Design the chest shell of a child-sized robot astronaut, white and wipeable, 1,000 a year. Origin on the floor under the robot, x to the rear.

It meets the back shell at x = 8; both seat on the frame, not on each other. Seats for 3.5 mm tapping screws, all from behind: frame at (−122, ±100, 305) and (−85, ±124, 449); screen bracket at (−140, ±50, 359) and (−72, ±50, 539).

A touch screen with 182 × 135 mm of glass leans back 25 degrees, its face centred near (−137, 0, 463). The waist band below ends at z = 270, reaching x = −139 and y = ±89. The collar above covers an oval to x = −83, y = ±110. Shoulder housings, 54 across, pass out at (8, 508). The arms sweep past at y = ±163.

Rubber piping, 4.4 × 2, marks chest and flanks. Children push with 100 N; no screw may show.

A large, smooth shell with screw posts inside means injection-moulded ABS, with 3 mm walls. The mould opens fore and aft, and that settles much of the shape.

The eight posts run straight forward into the wall, 7 mm across, and take the tapping screws from behind. The window, 183 × 137 mm, is also cut straight back along x and not square to the tilted screen, so it needs no slide. A raised surround, 14 mm wide, frames the glass and flows into the chest with a 12 mm blend.

At the parting a tongue 3 mm long and 1.4 mm thick goes under the back shell's edge. It hides the seam while each shell stays free to seat on the frame.

The lower edge lies at z = 249 by the parting and rises 4 degrees to the front, so it covers the top of the waist band. It is rounded to 3 mm and turns inward as a flange, which stiffens the rim and narrows the gap to the band. Shallow grooves hold the piping, 0.85 mm deep with walls nearly square to the skin. Drawn along x, they wouldn't all leave the mould: where they slant across the flanks and climb beside the screen, the front wall would catch the steel by 0.1 to 0.4 mm, and the front end of each flank groove by more. Walls laid back along x would come free, but leave a gap of up to about 2 mm beside the piping, where dirt escapes the cloth. So a slide on each side of the mould forms these stretches, and draws outward and about 20 degrees forward before the shell comes out. Its joint follows the grooves' lips, close beside the piping, and crosses open skin only near the shoulder, mostly behind the arm. The two slides make the mould dearer, and their joints must be fitted closely to leave no flash on the white skin.

The model, in CadQuery:

```python
"""Torso front."""

import math
from functools import cache
import cadquery as cq

AXIS_X = 8  # neck, shoulders and the torso's parting
SHOULDER_Z = 508
WALL = 3
SEAM = 0.4
TONGUE, REBATE = 3, 1.5  # lap where two shells meet
TORSO_SEAM = 0.7  # the torso's shells seat on the frame, and keep clear of each other
ROOT = WALL / 2
SHUT_OFF = 4  # lean of the edges where the halves of a mould shut on each other
WAIST_ROWS = [(186, -137, 90, 87, 1.3), (228, -138, 91, 88, 1.3), (270, -139, 92, 89, 1.3)]
SURROUND_BLEND = 12
TORSO_ROWS = [(238, -135, 93, 96, 1.15), (262, -150, 108, 126, 1.2), (300, -162, 120, 146, 1.25), (345, -166, 127, 156, 1.3),
              (400, -157, 131, 160, 1.33), (460, -131, 133, 160, 1.33), (510, -107, 130, 159, 1.27), (542, -93, 123, 152, 1.17),
              (561, -86, 114, 136, 1.0), (571, -77, 98, 102, 0.8), (578, -52, 68, 62, 0.71)]
BELLY_Z, BELLY_RISE = 249, (4, 3)  # lower edge at the parting; degrees that it rises to the front and to the back
BELLY_EDGE, WAIST_GAP, WAIST_WAY = 3, 2, (1.6, 0.95)  # the edge is rounded, and turns in to the waist band; fullness of its opening in front and behind
SCREEN_AT, SCREEN_TILT = (-137, 0, 463), 25
SCREEN_W, SCREEN_H, BEZEL = 183, 137, 14
SURROUND_TAPER = (24, 42, 4)  # its sides, top and bottom spread by these angles; its upper edges run up into the shoulders
CHEST_LINE = [(-166, 0, 337), (-164, 45, 338), (-157, 84, 340), (-145, 108, 343), (-130, 124, 353), (-117, 134, 374), (-110, 136, 410),
              (-101, 136, 448), (-91, 135, 483), (-77, 135, 514), (-60, 137, 539), (-35, 138, 555), (-4, 136, 562), (26, 136, 561),
              (54, 136, 555), (76, 137, 538), (90, 135, 505), (96, 134, 450), (96, 134, 400), (95, 130, 362)]
FLANK_LINE = [(-113, 137, 373), (-101, 142, 365), (-83, 147, 348), (-60, 149, 332), (-38, 151, 323), (-10, 151, 318), (25, 151, 320),
              (55, 148, 332), (78, 142, 350), (92, 133, 364)]
TRIM_W, TRIM_T = 4.4, 2
YOKE = (-83, 104, 110, 0.85)
RIB_DRAFT = 0.55
PILOT = {2.9: 2.2, 3.5: 2.7}
PLATE_T = 2.66
SHEET_T = 2.28
CHASSIS_Z = 95
CHASSIS_TOP = CHASSIS_Z + PLATE_T
COLUMN_L = 365
BELLY_RAIL_Z = 305
DECK_Z = CHASSIS_TOP + COLUMN_L
DECK_TOP = DECK_Z + SHEET_T
NECK_Z = 2 * SHOULDER_Z - DECK_TOP
FRONT_SCREWS = [(x, side * y, z) for x, y, z in ((-122, 100, BELLY_RAIL_Z), (-85, 124, DECK_Z - 14)) for side in (-1, 1)]
BRACKET_SCREWS = [(x, side * 50, z) for x, z in ((-140, 359), (-72, 539)) for side in (-1, 1)]
HOUSING_D = 54


def even(rows, count):
    """Rows at even steps on smooth curves through the given ones."""
    steps = [math.hypot(b[0] - a[0], max(abs(v - u) for u, v in zip(a[1:5], b[1:5]))) for a, b in zip(rows, rows[1:])]
    rates = [[(v - u) / h for u, v in zip(a, b)] for a, b, h in zip(rows, rows[1:], steps)]
    inner = [[(p * k + q * h) / (h + k) for p, q in zip(a, b)] for a, b, h, k in zip(rates, rates[1:], steps, steps[1:])]
    slopes = [[2 * p - q for p, q in zip(rates[0], inner[0])], *inner, [2 * p - q for p, q in zip(rates[-1], inner[-1])]]
    out = []
    for i in range(count):
        s, k = i * sum(steps) / (count - 1), 0
        while k < len(steps) - 1 and s > steps[k]:
            s, k = s - steps[k], k + 1
        t, h = s / steps[k], steps[k]
        out.append([(1 + 2 * t) * (1 - t) ** 2 * a + t * (1 - t) ** 2 * h * p + t * t * (3 - 2 * t) * b + t * t * (t - 1) * h * q
                    for a, b, p, q in zip(rows[k], rows[k + 1], slopes[k], slopes[k + 1])])
    return out


def conic_ring(z, x0, x1, y0, y1, full, mid, each=8):
    """Points on four conic quarters that reach from x0 to x1 and from y0 to y1, widest at x = mid."""
    points = []
    for k in range(4 * each):
        quarter, i = divmod(k + each // 2, each)
        t = i / each if quarter % 2 == 0 else 1 - i / each
        bulge = 2 * full * t * (1 - t)
        u, v = (((1 - t) ** 2 + bulge) / ((1 - t) ** 2 + bulge + t * t), (t * t + bulge) / ((1 - t) ** 2 + bulge + t * t))
        points.append(cq.Vector(mid + u * ((x0 if quarter in (1, 2) else x1) - mid), v * (y0 if quarter in (2, 3) else y1), z))
    return points


def body(rows, inset=0, count=24):
    """A smooth solid along z through rows (z, x0, x1, y0, y1, fullness, mid), or the room that lies inset inside it."""
    rings, wires = [conic_ring(*row) for row in even(rows, count)], []
    for k, ring in enumerate(rings):
        if k == 0:
            along = [b * 4 - a * 3 - c for a, b, c in zip(*rings[:3])]
        elif k == count - 1:
            along = [c * 3 - b * 4 + a for a, b, c in zip(*rings[-3:])]
        else:
            along = [b - a for a, b in zip(rings[k - 1], rings[k + 1])]
        points = [p - (ring[(i + 1) % len(ring)] - ring[i - 1]).cross(along[i]).normalized() * inset for i, p in enumerate(ring)]
        if k in (0, count - 1):  # the ends stay flat
            level = sum(p.z for p in points) / len(points)
            points = [cq.Vector(p.x, p.y, level) for p in points]
        wires.append(cq.Wire.assembleEdges([cq.Edge.makeSpline(points, periodic=True, parameters=list(range(len(points) + 1)))]))
    return cq.Solid.makeLoft(wires)


def upright(rows, mid):
    """Rows of a shell that is the same on both sides."""
    return [(z, front, back, -half, half, full, mid) for z, front, back, half, full in rows]


def slab(x=(-500, 500), y=(-500, 500), z=(-500, 1000)):
    """The room between planes, to trim a shell with."""
    return cq.Solid.makeBox(x[1] - x[0], y[1] - y[0], z[1] - z[0], cq.Vector(x[0], y[0], z[0]))


def rod(radius, length, at, way, draft=0):
    """A round post or hole from a point along a direction; it widens by its draft."""
    at, way = cq.Vector(at), cq.Vector(way)
    if draft:
        return cq.Solid.makeCone(radius, radius + length * math.tan(math.radians(draft)), length, at, way)
    return cq.Solid.makeCylinder(radius, length, at, way)


def rounded_rect(plane, width, height, corner):
    """A flat face with rounded corners, centred on a plane."""
    face = cq.Face.makeFromWires(cq.Workplane(plane).rect(width, height).val())
    return face.fillet2D(corner, face.Vertices())


def pod(plane, width, height, corner, edge, tapers, depth, inset):
    """A raised panel whose face lies on the plane; its sides, top and bottom spread toward the shell behind it."""
    def outline(deep):
        side, top, bottom = (deep * math.tan(math.radians(angle)) - inset / math.cos(math.radians(angle)) for angle in tapers)
        place = cq.Plane((0, (top - bottom) / 2, -deep), (1, 0, 0), (0, 0, 1))
        return rounded_rect(place, width + 2 * side, height + top + bottom, corner + side).outerWire()

    part = cq.Workplane(obj=cq.Solid.makeLoft([outline(inset), outline(depth)], True))
    part = part.faces(">Z").edges().fillet(edge - inset)
    return part.solids().val().moved(cq.Location(plane))


def leaning(at, way, lean):
    """A plane that looks along a level direction, tipped back by an angle; its y points up."""
    normal = cq.Vector(way) * math.cos(math.radians(lean)) + cq.Vector(0, 0, math.sin(math.radians(lean)))
    return cq.Plane(at, cq.Vector(0, 0, 1).cross(cq.Vector(way)), normal)


def on_skin(skin, centre, toward):
    """The point of a skin that is seen from its centre toward a point."""
    centre = cq.Vector(centre)
    sight = cq.Edge.makeLine(centre, centre + (cq.Vector(toward) - centre).normalized() * 500)
    ends = [cq.Vector(*v.toTuple()) for v in sight.intersect(skin).Vertices()]
    return max(ends, key=lambda p: (p - centre).Length)


SCREEN = leaning(SCREEN_AT, (-1, 0, 0), SCREEN_TILT)


@cache
def torso_body(inset):
    return body(upright(TORSO_ROWS, AXIS_X), inset, 34)


@cache
def chest_form(inset):
    form = (
        cq.Workplane(obj=torso_body(inset))
        .cut(slab(x=(AXIS_X + TONGUE + bool(inset), 500)))
        .union(cq.Workplane(obj=pod(SCREEN, SCREEN_W + 2 * BEZEL, SCREEN_H + 2 * BEZEL, 9, 6, SURROUND_TAPER, 56, inset)))
    )
    # the surround stands in an opening of the torso's skin
    foot = [edge for face in form.faces().vals() for wire in face.innerWires() for edge in wire.Edges()]
    return form.newObject(foot).fillet(SURROUND_BLEND + inset).val()


def below_belly(back, lift=0):
    """What lies under the lower edge of the front or the back shell."""
    rise = 200 * math.tan(math.radians(BELLY_RISE[back])) * (1 if back else -1)
    return (
        cq.Workplane("XZ", origin=(AXIS_X, 0, BELLY_Z + lift))
        .polyline([(-200, -100), (200, -100), (200, rise), (-200, -rise)])
        .close()
        .extrude(250, both=True)
    )


def waist_way(back):
    """The opening in the flange under a torso shell. It is widest at the parting, so that the shell slides on past the waist band."""
    _, front, rear, half, _ = WAIST_ROWS[-1]
    rows = [(z, front - WAIST_GAP, rear + WAIST_GAP, half + WAIST_GAP, WAIST_WAY[back]) for z in (BELLY_Z - 10, BELLY_Z + 10, BELLY_Z + 30)]
    return body(upright(rows, AXIS_X), 0, 3)


def rimmed(form, back, inset=0):
    """A shell's form or its room, cut off at the belly and rounded there."""
    return (
        cq.Workplane(obj=form)
        .cut(below_belly(back, inset))
        .faces("<Z").edges("not %LINE")
        .fillet(ROOT if inset else BELLY_EDGE)
    )


def yoke_ring(grow):
    front, back, half, full = YOKE
    return conic_ring(NECK_Z - 3, front - grow, back + grow, -half - grow, half + grow, full, AXIS_X)


def yoke_way(back):
    """A shell's half of the opening round the collar. Its ends run on across the parting, and spread by the shut-off angle."""
    way, half = 1 if back else -1, YOKE[2] + TORSO_SEAM
    bow = sorted((p for p in yoke_ring(SEAM) if way * (p.x - AXIS_X) > 1), key=lambda p: p.y)
    left, right = (cq.Vector(-way, side * math.tan(math.radians(SHUT_OFF)), 0) for side in (-1, 1))
    ends = [cq.Vector(AXIS_X, side * half, NECK_Z - 3) + lean * (2 * TONGUE) for side, lean in ((-1, left), (1, right))]
    edge = cq.Edge.makeSpline([ends[0], *bow, ends[1]], tangents=[left * -1, right])
    outline = cq.Wire.assembleEdges([edge, cq.Edge.makeLine(*ends)])
    return cq.Solid.extrudeLinear(cq.Face.makeFromWires(outline), cq.Vector(0, 0, 120))


def torso_openings(back):
    """For the neck collar and both shoulders."""
    return [yoke_way(back), *[rod(HOUSING_D / 2 + 3, 120, (AXIS_X, side * 145, SHOULDER_Z), (0, side, 0)) for side in (-1, 1)]]


@cache
def seam_stations(line):
    """Planes across a seam line, each with its y square to the torso's skin."""
    path = cq.Edge.makeSpline([cq.Vector(p) for p in line])
    count = round(path.Length() / 14)
    centre = cq.Vector(AXIS_X, 0, 430)
    side = cq.Workplane(obj=torso_body(0)).faces("not %PLANE").val()
    points = [on_skin(torso_body(0), centre, path.positionAt(k / count)) for k in range(count + 1)]
    stations = []
    for k, point in enumerate(points):
        way = points[min(k + 1, count)] - points[max(k - 1, 0)]
        out = side.normalAt(point).normalized()
        if out.dot(point - centre) < 0:
            out = out * -1
        across = out.cross(way)
        stations.append(cq.Plane(point + out * 0.2, across, across.cross(out)))
    return stations


def bead(stations, grow=0):
    return cq.Solid.makeLoft([cq.Wire.makeEllipse(TRIM_W / 2 + grow, TRIM_T / 2 + grow, plane.origin, plane.zDir, plane.xDir)
                              for plane in stations])


def seam_bead(line, grow):
    return bead(seam_stations(line), grow)


def other_side(line):
    return [(x, -y, z) for x, y, z in line]


SEAM_LINES = {"chest": (*other_side(CHEST_LINE[:0:-1]), *CHEST_LINE), "left": tuple(other_side(FLANK_LINE)), "right": tuple(FLANK_LINE)}


def screw_post(room, at, way, outer, hole):
    """A hollow post that reaches from a point along a direction into the wall round a room."""
    reach = (on_skin(room, at, cq.Vector(at) + cq.Vector(way)) - cq.Vector(at)).Length + 10
    return rod(outer / 2, reach, at, way, RIB_DRAFT).cut(rod(hole / 2 + 0.1, reach, at, way, -RIB_DRAFT))


def group(shapes):
    """Several tools for one cut."""
    return cq.Workplane().newObject(shapes)


room = chest_form(WALL)
posts = [screw_post(room, at, (-1, 0, 0), 7, PILOT[3.5]) for at in FRONT_SCREWS + BRACKET_SCREWS]
window = rounded_rect(cq.Plane(SCREEN.origin + SCREEN.zDir, SCREEN.xDir, SCREEN.zDir), SCREEN_W, SCREEN_H, 2)

shell = (
    rimmed(chest_form(0), False)
    .cut(rimmed(room, False, WALL).cut(group(posts)))
    .cut(cq.Workplane(obj=slab(x=(AXIS_X, 50))).cut(torso_body(REBATE + 0.1)))  # leaves the tongue
    .cut(group([waist_way(False), *torso_openings(False)]))
    .cut(cq.Solid.extrudeLinear(window, cq.Vector(WALL + 3, 0, 0)))
    .cut(group([seam_bead(line, 0.05) for line in SEAM_LINES.values()]))  # on the flanks and beside the screen, the mould's slides form these
)

result = shell
```
